The drone is switched on by a button in the middle of its back. All heights are from the top of the main board, on the axis of the switch.

The switch body is 6 x 6 mm and 3.7 mm high. Its round plunger, 3.5 mm across, reaches 7 mm, moves 0.25 mm and needs 3.5 N. Over it lies the outer shell, with a round hole of 11.4 mm. Round the hole the shell's inner face is at about 12.6 mm and its outer face at about 13.9 mm.

Your part carries the finger's push to the plunger. It must not fall out when the craft is upside down, and it is dropped into place before the shell closes. Quantity: 50,000 a year.

The plunger ends well below the skin, so the button is a cap with a stem. ABS, injection moulded, all turned shapes round one axis.

The cap is 11 mm across, 0.2 mm clear of the hole all round. Its rim stands at 14.1 mm, just proud of the shell, and the top is dished by 0.55 mm so that a finger finds the middle.

The stem has a 3.7 mm bore that slips 2 mm over the plunger and seats on its end. That centres the button at rest. The bore is too short to keep it upright, though: pushed at its rim, the cap leans about 2 degrees until its side meets the shell's hole, which guides it from there. The stem stops at 5 mm, 1.3 mm above the switch body, far more than the 0.25 mm of travel.

A flange of 13 mm, 1 mm thick, lies under the shell and keeps the button in. Its top is at 12.1 mm, so the button can lift about 0.5 mm and never presses the switch by itself. The mould parts at this flange, where the line is hidden.

The part in FreeCAD (millimetres):

```python
"""Power button. From the top of the main board: a dished cap whose hollow stem stands on the switch's plunger; its flange keeps it in the shell."""

import math

import FreeCAD as App
import Part
from FreeCAD import Vector

THIN = 1.0  # thickness of the flange
BUTTON_D = 11
BUTTON_TOP = 48.7
PLUNGER_TOP = 7
PLUNGER_D = 3.5
BUTTON_FLANGE = 12.1
BOARD_T = 1.0
MAIN_Z = 33.6

top, r = BUTTON_TOP - MAIN_Z - BOARD_T, BUTTON_D / 2
flange, mouth = BUTTON_FLANGE, PLUNGER_TOP - 2

# the dish: an arc of radius 18, hollow side up
dish_r = 18
start, end = Vector(0, 0, top - 0.55), Vector(r - 1.1, 0, top)
chord = end - start
sagitta = dish_r - math.sqrt(dish_r**2 - (chord.Length / 2) ** 2)
down = Vector(0, 1, 0).cross(chord).normalize()
dish = Part.Arc(start, (start + end) * 0.5 + down * sagitta, end).toShape()

points = [
    (r - 1.1, top),
    (r - 0.25, top),
    (r, top - 0.25),
    (r, flange),
    (r + 1, flange),
    (r + 1, flange - THIN),
    (r - 1.2, flange - THIN),
    (r - 1.25, flange - 0.1),
    (2.95, flange - 0.1),
    (2.8, mouth),
    (PLUNGER_D / 2 + 0.4, mouth),
    (PLUNGER_D / 2 + 0.1, mouth + 0.3),
    (PLUNGER_D / 2 + 0.1, PLUNGER_TOP),
    (1.3, PLUNGER_TOP),
    (1.2, flange - 0.1),
    (0, flange - 0.1),
    (0, top - 0.55),
]
outline = Part.makePolygon([Vector(x, 0, z) for x, z in points])
profile = Part.Face(Part.Wire([dish] + outline.Edges))
button = profile.revolve(Vector(0, 0, 0), Vector(0, 0, 1), 360)

result = button
Part.show(result)
```
